Servo motor shaft, 5,000 rpm. Datum: mounting face; mm, rearward positive.

- Output end: 11 h6, tip at -30; 4 x 4 x 18 key, 2.5 deep; M4 thread, 8 deep.
- Optional seal: lip on diameter 14, between -3 and 1.
- Front bearing: bore 15, from 3.2 to 12.2, pressed on from the front.
- Rotor core: bore 15, from 17.5 to 43.5, pressed on from the rear.
- Brake hub: bore 13, from 50 to 58, pressed on from the rear over a 4 x 4 x 8 key, 2.5 deep.
- Rear bearing: bore 10, from 83 to 91, then a 10 x 1 circlip.
- Encoder hub: bore 8, from 94 to 111; must slide and turn for setting, then takes set screws.
- Loads: 245 N sideways at -15, 98 N along the shaft, 1.78 N m peak, 2.2 N m at the brake.
- 20,000 a year.

Parts arrive from both ends, so the diameters fall away from one 18 mm collar. To the front come 15, 14 and 11 mm; to the rear 15, 14.6, 13, 12.5, 10 and 8 mm. Each pressed-on part passes the smaller seats freely and stops at a shoulder.

C45 bar is turned from both ends, the keyways are milled, the seal land is induction-hardened, and the output end, seal land, both bearing seats, brake hub seat and encoder stub are ground between centres. Undercuts 1.3 mm wide and 0.2 mm deep let the wheel run out. The bearing seats are 0.01 mm over size, the brake hub's 0.02 and the core's 0.03. The stub is 0.01 mm under, so the encoder hub still moves.

The 14 mm seal land is ground for the optional seal's sake: the spiral marks of turning would wear the lip and carry oil past it. C45 bar is also soft, about 200 HB, and grit under the lip would groove it. So the land is induction-hardened to at least 45 HRC, then ground by a straight plunge to diameter 14 and Ra 0.2 to 0.8 µm. The ground length runs from -3 to 1.4, past the seal's end at 1; an undercut from there to 2.7 keeps the wheel off the bearing seat's step. Every shaft is made so, and any motor can take the seal.

The undercut behind the output end is 10.6 mm in diameter. There 245 N x 12 mm gives 25 MPa, and the peak torque 8 MPa in shear, both low for C45.

The part in OpenSCAD (millimetres):

```openscad
// Shaft.

$fn = 96;
eps = 0.01;

M4 = 4;
PITCH = 0.7;
LEAD_IN = 0.4;
PILOT_H = 3;
FRONT_BEARING = [15, 32, 9];  // 6002 with rubber seals and C3 clearance for its m5 seat
FRONT_BEARING_AT = 3.2;
REAR_BEARING = [10, 26, 8];  // 6000 with rubber seals and C3 clearance for its m5 seat
REAR_BEARING_AT = 83;
BOSS_END_AT = FRONT_BEARING_AT + FRONT_BEARING[2];
REAR_BEARING_END_AT = REAR_BEARING_AT + REAR_BEARING[2];
CIRCLIP_D = 9.6;
CIRCLIP_GROOVE_W = 1.1;
STACK_AT = 17.5;
SHEET_T = 0.5;
SHEETS = 52;
STACK_L = SHEETS * SHEET_T;
CORE_BORE_D = 15;
HUB_AT = 50;
HUB_L = 8;
HUB_BORE_D = 13;
SHAFT_D = 11;
SHAFT_OUT = 30;
SEAL_LAND_D = 14;
KEY_W = 4;
KEY_L = 18;
KEYWAY_DEPTH = 2.5;
END_THREAD_L = 8;
HUB_KEY_L = 8;
KEY_FIT = 0.02;
COLLAR_D = 18;
NECK_D = 14.6;
TAIL_D = 12.5;
STUB_D = 8;
STUB_PLAY = 0.01;
SHAFT_END_AT = 110;
BEARING_FIT = 0.01;
HUB_FIT = 0.02;
CORE_FIT = 0.03;
RELIEF_W = 1.3;
RELIEF_DEPTH = 0.2;
SHAFT_STEPS = [  // diameter, and where it ends
    [SHAFT_D, -PILOT_H],
    [SEAL_LAND_D, FRONT_BEARING_AT - 0.5],
    [FRONT_BEARING[0] + BEARING_FIT, BOSS_END_AT],
    [COLLAR_D, STACK_AT],
    [CORE_BORE_D + CORE_FIT, STACK_AT + STACK_L + 1],
    [NECK_D, HUB_AT],
    [HUB_BORE_D + HUB_FIT, HUB_AT + HUB_L + 0.6],
    [TAIL_D, REAR_BEARING_AT],
    [REAR_BEARING[0] + BEARING_FIT, REAR_BEARING_END_AT + 2.3],
    [STUB_D - STUB_PLAY, SHAFT_END_AT],
];
// Step 1, the seal land, is induction-hardened to at least 45 HRC, then plunge-ground to Ra 0.2 to 0.8 µm
GROUND_STEPS = [0, 1, 2, 6, 8, 9];
RELIEFS_AT = [
    -PILOT_H - RELIEF_W,
    SHAFT_STEPS[1][1] - RELIEF_W,
    BOSS_END_AT - RELIEF_W,
    HUB_AT,
    REAR_BEARING_AT,
    SHAFT_STEPS[8][1],
];
CENTRE_D = 3;

// Depth of the tap drill's full diameter, so many pitches past the thread.
function drilled(thread_l, pitches = 3) = thread_l + pitches * PITCH;

// A blind tapped hole from z = 0 down, with a countersunk mouth.
module tapped(d, thread_l) {
    r = (d - PITCH) / 2;
    deep = drilled(thread_l);
    rotate_extrude()
        polygon([
            [0, eps], [d / 2 + 0.3, eps], [d / 2 + 0.3, 0], [d / 2, -0.5],
            [d / 2, -thread_l], [r, -thread_l], [r, -deep], [0, -deep - r / tan(70)],
        ]);
}

// One step of the shaft, with a lead-in at each end that stands proud of its neighbour.
function step_outline(k) =
    let (
        last = len(SHAFT_STEPS) - 1,
        r = SHAFT_STEPS[k][0] / 2,
        before = k > 0 ? SHAFT_STEPS[k - 1][0] / 2 : 0,
        after = k < last ? SHAFT_STEPS[k + 1][0] / 2 : 0,
        start = k > 0 ? SHAFT_STEPS[k - 1][1] : -SHAFT_OUT,
        end = SHAFT_STEPS[k][1],
        rise = min(r - before, LEAD_IN),
        fall = min(r - after, LEAD_IN)
    )
    concat(
        rise > 0 ? [[r - rise, start], [r, start + rise]] : [[r, start]],
        fall > 0 ? [[r, end - fall], [r - fall, end]] : [[r, end]]
    );

// [radius, z] from the output end to the encoder stub; the output end, the seal land, both journals and the seats of both hubs are ground.
function shaft_outline() =
    let (points = [for (k = [0 : len(SHAFT_STEPS) - 1]) each step_outline(k)])
    [for (i = [0 : len(points) - 1])
        if (i == 0 || norm(points[i] - points[max(i - 1, 0)]) > 1e-6) points[i]];

KEYWAYS = [  // floor, from, to
    [SHAFT_D / 2 - KEYWAY_DEPTH, -SHAFT_OUT - KEY_W, KEY_L - SHAFT_OUT],
    [HUB_BORE_D / 2 - KEYWAY_DEPTH, HUB_AT + 0.2, HUB_AT + 0.2 + HUB_KEY_L],
];

// Half section of the turned shaft, with its grinding reliefs and circlip groove.
module shaft_section() {
    difference() {
        polygon(concat([[0, -SHAFT_OUT]], shaft_outline(), [[0, SHAFT_END_AT]]));
        for (i = [0 : len(GROUND_STEPS) - 1])
            translate([SHAFT_STEPS[GROUND_STEPS[i]][0] / 2 - RELIEF_DEPTH, RELIEFS_AT[i]])
                square([1, RELIEF_W]);
        translate([CIRCLIP_D / 2, REAR_BEARING_END_AT])
            square([(TAIL_D - CIRCLIP_D) / 2, CIRCLIP_GROOVE_W]);
    }
}

module keyway(floor_y, start, end) {
    w = KEY_W - KEY_FIT;  // P9
    hull()
        for (z = [start + w / 2, end - w / 2])
            translate([0, floor_y, z])
                rotate([-90, 0, 0])
                    cylinder(h = KEY_W, d = w);
}

module shaft() {
    centre_h = CENTRE_D / 2 / tan(30);
    difference() {
        rotate_extrude() shaft_section();
        for (k = KEYWAYS)
            keyway(k[0], k[1], k[2]);
        translate([0, 0, -SHAFT_OUT])
            mirror([0, 0, 1])
                tapped(M4, END_THREAD_L);
        translate([0, 0, SHAFT_END_AT - centre_h])
            cylinder(h = centre_h + eps, r1 = 0, r2 = (centre_h + eps) * tan(30));
    }
}

shaft();
```
